Your part passes the force of a stopping pallet from a swinging lever into an oil damper. Datum is the top face of the damper's brass piston, which is tapped M6, 9.6 mm deep.

With the plunger out, a 12 mm bronze bearing surrounds it from z = 0 to 21, then a lip seal and a washer up to z = 28. The lever's greased iron trough has a radius of 23 mm and crosses the axis at z = 49.5. During the 12.7 mm stroke the trough tilts from 11° one way to 12° the other.

Force along the axis reaches 5.1 kN, with 1.0 kN sideways, at up to 0.35 m/s. The upper end stands in workshop dust and comes back through the seal at every stop. Quantity: 5,000 a year.

The upper end rolls and slides under high contact pressure, and the shank must not wear its seal. I take C45 bright bar, turn both ends, then induction harden, grind and hard chrome it.

The shank is 11.94 mm, which leaves 0.06 mm of play in the bearing. At 5.1 kN it carries 46 MPa in compression. The side force acts through the dome's centre, 17.6 mm above the middle of the bearing, and adds about 105 MPa of bending.

The end is a dome of 21 mm radius, just under the trough's 23, so at full force the point where they touch spreads into a narrow band across the trough, about 5.8 mm long and 1.2 mm wide by Hertz's formulas. As the trough tilts, the contact wanders by up to 21 x sin 12° = 4.4 mm from the axis, and the band's ends lie up to √(4.4² + 2.9²) = 5.3 mm out. The dome reaches 5.6 mm before its 0.5 mm edge radius begins, so the edge stays clear of the iron. A 22 mm dome would lower the peak pressure from about 1.5 to 1.2 GPa, but its band would be 7.8 mm long with ends up to √(4.6² + 3.9²) = 6.0 mm out, and the edge would bear on the iron. Either is too much for soft ductile iron, which begins to yield under the surface at about 0.6 GPa, so I ask the lever's designer to have it cast in pearlitic ductile iron and its trough induction hardened to at least 50 HRC, 2 mm deep.

An M6 stud, 8 mm long with a relief at its root, only holds the piston on. The thrust goes through the flat shoulder.

CAD program (FreeCAD, mm):

```python
"""Plunger."""

import math
import FreeCAD as App
import Part
from FreeCAD import Vector

M6_D = 6
PLUNGER_D = 12
SLIP = 0.06
PLUNGER_L = 49.1
PLUNGER_DOME_R = 21  # 2 mm under the trough's, which keeps the contact off the edge
PLUNGER_EDGE_R = 0.5
PLUNGER_STUD_L = 8
PLUNGER_STUD_CHAMFER = 0.7
PLUNGER_RELIEF_D = 4.6
PLUNGER_RELIEF_WIDTH = 1.6


def dome_point(r):
    """The point of the dome at the radius r, in the XZ plane."""
    return Vector(r, 0, PLUNGER_L - PLUNGER_DOME_R + math.sqrt(PLUNGER_DOME_R**2 - r**2))


stud_r = M6_D / 2
relief_r = PLUNGER_RELIEF_D / 2
plunger_r = (PLUNGER_D - SLIP) / 2
edge = dome_point(plunger_r)
top = dome_point(0)

outside = Part.makePolygon([
    top,
    Vector(0, 0, -PLUNGER_STUD_L),
    Vector(stud_r - PLUNGER_STUD_CHAMFER, 0, -PLUNGER_STUD_L),
    Vector(stud_r, 0, -PLUNGER_STUD_L + PLUNGER_STUD_CHAMFER),
    Vector(stud_r, 0, -PLUNGER_RELIEF_WIDTH),
    Vector(relief_r, 0, -PLUNGER_RELIEF_WIDTH),
    Vector(relief_r, 0, 0),
    Vector(plunger_r, 0, 0),
    edge,
])
dome = Part.Arc(edge, dome_point(plunger_r / 2), top).toShape()
section = Part.Face(Part.Wire(outside.Edges + [dome]))
plunger = section.revolve(Vector(0, 0, 0), Vector(0, 0, 1), 360)

dome_edges = [e for e in plunger.Edges
              if len(e.Vertexes) == 1 and abs(e.Vertexes[0].Point.z - edge.z) < 1e-3]
plunger = plunger.makeFillet(PLUNGER_EDGE_R, dome_edges)

result = plunger
Part.show(result)
```
